Design the body of a miniature pneumatic rotary table, 1,500 a year, for cleanroom air at 0.7 MPa and stop blows of 160 N. From the mounting face under the table axis (X lengthwise, Z up), two 6 mm pistons, 26.8 long, travel ±5.8 at y ±5.5, z 8.2, behind M8×0.5 covers 5.7 deep; an 18 mm bearing sits at z 14, a 10×3 bearing at z 1.6, an 8.3 mm pinion between with a 13.6 mm flange from z 13.3 up, a collar's M1.6 screws at radius 11.35 (45, 135, 230, 310°), and a 49×26×1.5 plate with M1.6 screws (4 by 2, 14.8×21.5 pitch) and gasket 3.6 mm wide and 1.5 thick when free covers the crossed air paths. Customers need M3 side ports, 4 mm switch slots, mounting holes 35 apart (M3 above, M4 below), M3 on 32×17.2, side M4 30 apart at z 4.4, and 2 mm dowels 45 apart above, 25 below.

The length follows from what lies in the bores: piston 26.8, travel 11.6, two covers of 5.7 and 0.35 mm clearance at each end make 50.5. At 1,500 a year an extruded 6063-T6 section pays, since it brings both switch grooves along the whole length. It is sawn and machined from six sides, and the cylinders are reamed last, after every hole that crosses them.

Each bore widens from 6 to 6.5 mm at its ends. The air holes open there, so the piston seals never run over them in use. The crossed air paths would need 1 mm drillings 39 mm long, so they are channels 1.5 × 0.9 mm in the underside, in the floor of a gasket pocket 3.8 wide and 1.15 deep. They pass round the lower bearing without crossing.

A thin wall lies between the cylinders, where the M4 mounting thread leaves 0.5 mm to each bore.

The part in CadQuery (millimetres):

```python
"""Body."""

import math
import cadquery as cq

M1_6, M3, M4, M8_FINE = (1.6, 0.35), (3, 0.5), (4, 0.7), (8, 0.5)
BREAK = 0.2  # chamfer at the mouths of holes and on small edges
LEAD_IN = 0.3  # chamfer where a fit begins
DRILL_POINT, SEAL_LEAD_ANGLE = 118, 30
BODY_L, BODY_W, BODY_H = 50.5, 28, 16
BODY_EDGE, END_EDGE = 0.4, 0.3
SKIRT_Z = 0.2  # the rim round the passage plate stays clear of what the unit is mounted on
SWITCH_D, SWITCH_MOUTH, SWITCH_Y, SWITCH_Z, SWITCH_LIP = 4.2, 3.5, 12.2, 10.8, 0.2  # grooves for 4 mm round cylinder switches
TOP_GROOVE_Y, TOP_GROOVE_W, TOP_GROOVE_DEPTH = 6, 2, 0.4
MOUNT_PITCH, MOUNT_BORE_D = 35, 6  # for ISO 4762 M3 screws from above
MOUNT_BORE_DEPTH, MOUNT_THREAD = 3.5, 7  # tapped M4 from below
TOP_HOLE_PITCH, TOP_HOLE_THREAD = (32, 17.2), 3  # M3
DOWEL_D, DOWEL_DEPTH, DOWEL_X, DOWEL_SLOT_L = 2, 2, 22.5, 3  # for ISO 2338 pins of 2 mm
DOWEL_SLOT_X = DOWEL_X + (DOWEL_SLOT_L - DOWEL_D) / 2
BASE_DOWEL_X, BASE_DOWEL_DEPTH = 12.5, 2.5  # a like hole and slot in the underside
SIDE_HOLE_PITCH, SIDE_HOLE_Z, SIDE_HOLE_THREAD = 30, 4.4, 4  # M4
BORE_D, BORE_Y, BORE_Z = 6, 5.5, 8.2
MOUTH_D, MOUTH_DEPTH = 6.5, 6  # each end is wider than the seals' lips, which pass its air holes untouched
COVER_SEAT = 3.9
COVER_THREAD = 2.4
COVER_TAP = COVER_THREAD + 2.2 * M8_FINE[1]  # the tap's lead runs out beyond the cover's thread
PLATE_L, PLATE_W, PLATE_T, PLATE_R, PLATE_PLAY = 49, 26, 1.5, 1.8, 0.15
PLATE_SCREW_PITCH, PLATE_SCREW_COUNT = (14.8, 21.5), (4, 2)
PLATE_THREAD = 3.5
GASKET_POCKET_W, GASKET_POCKET_DEPTH = 3.8, 1.15  # squeezes its lips by 23%, and by 14% at the least; the air presses them to the pocket's walls
CHANNEL_W, CHANNEL_DEPTH = 1.5, 0.9  # in the floor of the gasket's pocket
RISER_D, RISER_X, RISER_Y = 1, 19.5, 4.8  # from the channels up into the cylinders' mouths
LANE_STEP, LANE_CROSS_X, LANE_JOG = 2.8, -8.3, (4, 8)
LANE_Y, LANE_END_X = RISER_Y + LANE_STEP, -RISER_X - LANE_STEP
PORT_Z, PORT_THREAD = 6, 3.8  # M3 x 0.5 in the far side: two air ports and the suction port, high enough for fittings of 8 across flats
PORT_WAY_D, PORT_WAY_DEPTH, SUCTION_WAY_D, SUCTION_WAY_DEPTH = 1, 7.2, 1.25, 7.8
LANE_A = [(-RISER_X, -RISER_Y), (LANE_END_X, -RISER_Y), (LANE_END_X, LANE_Y), (LANE_JOG[0], LANE_Y), (LANE_JOG[1], RISER_Y), (RISER_X, RISER_Y)]
LANE_B = [(-RISER_X, RISER_Y), (LANE_CROSS_X, RISER_Y), (LANE_CROSS_X, -LANE_Y), (LANE_JOG[0], -LANE_Y), (LANE_JOG[1], -RISER_Y), (RISER_X, -RISER_Y)]
RISERS = [lane[end] for lane in (LANE_A, LANE_B) for end in (0, -1)]
RISER_TOP = BORE_Z - BORE_D / 2 + 0.5
MAIN_BEARING, MAIN_Z = (12, 18, 4), 14  # a pair of 6701, the largest that leaves the housing screws a wall; it sits in the body and centres the housing
LOWER_BEARING, LOWER_Z = (6, 10, 3), 1.6  # MR106: static rating 218 N, against 120 N from a stop's blow; the pinion's foot floats in it
LOWER_SEAT_D = 10.1  # it is bonded where the finished shaft holds it, so that it is not forced against the main pair
OUTER_SHOULDER_D = 16.4
FLANGE_ROOM_Z, GEAR_ROOM_D = 12.9, 8.8
GEAR_ROOM_Z = LOWER_Z + LOWER_BEARING[2]
HOUSING_SCREW_R, HOUSING_SCREW_ANGLES = 11.35, (45, 135, 230, 310)  # unevenly spaced, so that the collar fits one way round only
HOUSING_THREAD = 3.6


def around(radius, angle):
    return radius * math.cos(math.radians(angle)), radius * math.sin(math.radians(angle))


def core(thread):
    """The tap drill's diameter."""
    return thread[0] - thread[1]


def drill_depth(thread, depth):
    """How deep the tap drill's full diameter goes under a thread of that depth."""
    return depth + 1.6 * thread[1]


def point(diameter):
    """Length of a drill's point."""
    return diameter / 2 / math.tan(math.radians(DRILL_POINT / 2))


def lead_length(width):
    """Length of a seal's lead-in of that width."""
    return width / math.tan(math.radians(SEAL_LEAD_ANGLE))


def turned(*profile):
    """A solid of revolution about Z from (diameter, z) corners."""
    corners = [(d / 2, z) for d, z in profile]
    return cq.Workplane("XZ").polyline(corners).close().revolve(360, (0, 0, 0), (0, 1, 0)).val()


def drilled(diameter, depth):
    """The room of a blind drilled hole, from z = 0 down."""
    return turned((0, 0), (diameter, 0), (diameter, -depth), (0, -depth - point(diameter)))


def tapped(thread, depth):
    """The room of a blind tapped hole with its chamfer, from z = 0 down."""
    d, bottom = thread[0], -drill_depth(thread, depth)
    return turned((0, 0), (d + 2 * BREAK, 0), (d, -BREAK), (d, -depth), (core(thread), -depth),
                  (core(thread), bottom), (0, bottom - point(core(thread))))


def slotted(length, depth):
    """The room of a dowel's slot along X with its chamfer, from z = 0 down."""
    mouth = cq.Workplane().slot2D(length + 2 * BREAK, DOWEL_D + 2 * BREAK).extrude(-BREAK, taper=45)
    return cq.Workplane().slot2D(length, DOWEL_D).extrude(-depth).union(mouth).val()


def lane(corners, width, height):
    """An air lane as a strip of that width, from z = 0 up, with its bends rounded."""
    corners = [cq.Vector(*corner) for corner in corners]
    last = corners[0]
    path = cq.Workplane().moveTo(last.x, last.y)
    for before, corner, after in zip(corners, corners[1:], corners[2:]):
        back, ahead = (before - corner).normalized(), (after - corner).normalized()
        half = back.getAngle(ahead) / 2
        start = corner + back * (LANE_STEP / math.tan(half))
        end = corner + ahead * (LANE_STEP / math.tan(half))
        middle = corner + (back + ahead).normalized() * (LANE_STEP / math.sin(half) - LANE_STEP)
        if (start - last).Length > 1e-6:  # lane A bends right at its riser
            path = path.lineTo(start.x, start.y)
        path = path.threePointArc((middle.x, middle.y), (end.x, end.y))
        last = end
    path = path.lineTo(corners[-1].x, corners[-1].y)
    return path.offset2D(width / 2).extrude(height)


def lanes(width, height):
    """Both air lanes as strips of that width."""
    return lane(LANE_A, width, height).union(lane(LANE_B, width, height))


HOUSING_SCREWS = [around(HOUSING_SCREW_R, a) for a in HOUSING_SCREW_ANGLES]

top = cq.Workplane("XY", origin=(0, 0, BODY_H))
underside = cq.Workplane(cq.Plane((0, 0, PLATE_T), (1, 0, 0), (0, 0, -1)))
near = cq.Workplane("XZ", origin=(0, -BODY_W / 2, SIDE_HOLE_Z))
far = cq.Workplane(cq.Plane((0, BODY_W / 2, PORT_Z), (-1, 0, 0), (0, 1, 0)))
ends = [cq.Workplane(cq.Plane((way * BODY_L / 2, 0, BORE_Z), (0, 1, 0), (way, 0, 0))) for way in (1, -1)]
bore_start, main_seat = MOUTH_DEPTH + lead_length((MOUTH_D - BORE_D) / 2), MAIN_BEARING[1]

blank = (
    cq.Workplane(origin=(0, 0, (SKIRT_Z + BODY_H) / 2))
    .box(BODY_L, BODY_W, BODY_H - SKIRT_Z)
    .edges("not |X").chamfer(END_EDGE)
)

# The extrusion, with its switch grooves and top groove
body = (
    cq.Workplane(origin=(0, 0, (SKIRT_Z + BODY_H) / 2))
    .box(BODY_L, BODY_W, BODY_H - SKIRT_Z)
    .edges("|X").chamfer(BODY_EDGE)
    .copyWorkplane(cq.Workplane("YZ", origin=(-BODY_L / 2, 0, 0)))
    .pushPoints([(-SWITCH_Y, SWITCH_Z), (SWITCH_Y, SWITCH_Z)])
    .circle(SWITCH_D / 2).cutBlind(BODY_L)
    .pushPoints([(-BODY_W / 2, SWITCH_Z), (BODY_W / 2, SWITCH_Z)])
    .rect(BODY_W - 2 * SWITCH_Y, SWITCH_MOUTH).cutBlind(BODY_L)
    .polyline([
        (TOP_GROOVE_Y - TOP_GROOVE_W / 2, BODY_H),
        (TOP_GROOVE_Y + TOP_GROOVE_W / 2, BODY_H),
        (TOP_GROOVE_Y + TOP_GROOVE_W / 2 - TOP_GROOVE_DEPTH, BODY_H - TOP_GROOVE_DEPTH),
        (TOP_GROOVE_Y - TOP_GROOVE_W / 2 + TOP_GROOVE_DEPTH, BODY_H - TOP_GROOVE_DEPTH),
    ]).close().cutBlind(BODY_L)
    .edges("|X")
    .filter(lambda e: abs(e.Center().y) > BODY_W / 2 - 0.01 and abs(e.Center().z - SWITCH_Z) < SWITCH_D / 2)
    .fillet(SWITCH_LIP)
    .intersect(blank)
)

# Cylinders, with a threaded seat for a cover and a mouth for its O-ring at each end
cylinder_end = turned(
    (0, 0), (M8_FINE[0] + 2 * BREAK, 0), (M8_FINE[0], -BREAK), (M8_FINE[0], -COVER_TAP),
    (core(M8_FINE), -COVER_TAP), (core(M8_FINE), -COVER_SEAT), (MOUTH_D + 2 * BREAK, -COVER_SEAT),
    (MOUTH_D, -COVER_SEAT - lead_length(BREAK)), (MOUTH_D, -MOUTH_DEPTH),
    (BORE_D, -bore_start), (0, -bore_start))
for end in ends:
    body = (
        body.copyWorkplane(end)
        .rarray(2 * BORE_Y, 1, 2, 1).cutEach(lambda loc: cylinder_end.moved(loc), True)
    )
body = body.copyWorkplane(ends[0]).rarray(2 * BORE_Y, 1, 2, 1).hole(BORE_D)

# Main bearing seat, rooms for flange and gear, lower bearing seat
body = body.cut(turned(
    (0, BODY_H), (main_seat + 2 * LEAD_IN, BODY_H), (main_seat, BODY_H - LEAD_IN), (main_seat, MAIN_Z),
    (OUTER_SHOULDER_D, MAIN_Z), (OUTER_SHOULDER_D, FLANGE_ROOM_Z), (GEAR_ROOM_D, FLANGE_ROOM_Z),
    (GEAR_ROOM_D, GEAR_ROOM_Z), (LOWER_SEAT_D, GEAR_ROOM_Z), (LOWER_SEAT_D, PLATE_T + BREAK),
    (LOWER_SEAT_D + 2 * BREAK, PLATE_T), (0, PLATE_T)))

# Top: mounting holes, dowel hole and slot, housing screws
body = (
    body.copyWorkplane(top)
    .rarray(MOUNT_PITCH, 1, 2, 1).cboreHole(core(M4), MOUNT_BORE_D, MOUNT_BORE_DEPTH)
    .rarray(MOUNT_PITCH, 1, 2, 1).cskHole(MOUNT_BORE_D, MOUNT_BORE_D + 2 * LEAD_IN, 90, MOUNT_BORE_DEPTH)
    .rarray(*TOP_HOLE_PITCH, 2, 2).cutEach(lambda loc: tapped(M3, TOP_HOLE_THREAD).moved(loc), True)
    .pushPoints(HOUSING_SCREWS).cutEach(lambda loc: tapped(M1_6, HOUSING_THREAD).moved(loc), True)
    .pushPoints([(-DOWEL_X, 0)]).cskHole(DOWEL_D, DOWEL_D + 2 * BREAK, 90, DOWEL_DEPTH)
    .pushPoints([(DOWEL_SLOT_X, 0)]).cutEach(lambda loc: slotted(DOWEL_SLOT_L, DOWEL_DEPTH).moved(loc), True)
)

# Underside: recess for the plate, pocket for the gasket, air channels, risers, threads, dowel hole and slot
recess = (
    cq.Workplane()
    .rect(PLATE_L + 2 * PLATE_PLAY, PLATE_W + 2 * PLATE_PLAY).extrude(PLATE_T)
    .edges("|Z").fillet(PLATE_R + PLATE_PLAY)
)
body = (
    body.cut(recess)
    .cut(lanes(GASKET_POCKET_W, PLATE_T + GASKET_POCKET_DEPTH))
    .cut(lanes(CHANNEL_W, PLATE_T + GASKET_POCKET_DEPTH + CHANNEL_DEPTH))
    .copyWorkplane(underside)
    .pushPoints(RISERS).cutEach(lambda loc: drilled(RISER_D, RISER_TOP - PLATE_T).moved(loc), True)
    .rarray(*PLATE_SCREW_PITCH, *PLATE_SCREW_COUNT)
    .cutEach(lambda loc: tapped(M1_6, PLATE_THREAD).moved(loc), True)
    .rarray(MOUNT_PITCH, 1, 2, 1).cskHole(M4[0], M4[0] + 2 * BREAK, 90, MOUNT_THREAD)
    .pushPoints([(-BASE_DOWEL_X, 0)]).cskHole(DOWEL_D, DOWEL_D + 2 * BREAK, 90, BASE_DOWEL_DEPTH)
    .pushPoints([(BASE_DOWEL_X, 0)]).cutEach(lambda loc: slotted(DOWEL_SLOT_L, BASE_DOWEL_DEPTH).moved(loc), True)
)

# Near side: mounting threads. Far side: an air port into each mouth of the far cylinder, and the suction port between them
body = (
    body.copyWorkplane(near)
    .rarray(SIDE_HOLE_PITCH, 1, 2, 1).cutEach(lambda loc: tapped(M4, SIDE_HOLE_THREAD).moved(loc), True)
    .copyWorkplane(far)
    .rarray(RISER_X, 1, 3, 1).cutEach(lambda loc: tapped(M3, PORT_THREAD).moved(loc), True)
    .rarray(2 * RISER_X, 1, 2, 1).cutEach(lambda loc: drilled(PORT_WAY_D, PORT_WAY_DEPTH).moved(loc), True)
    .pushPoints([(0, 0)]).cutEach(lambda loc: drilled(SUCTION_WAY_D, SUCTION_WAY_DEPTH).moved(loc), True)
)

result = body
```
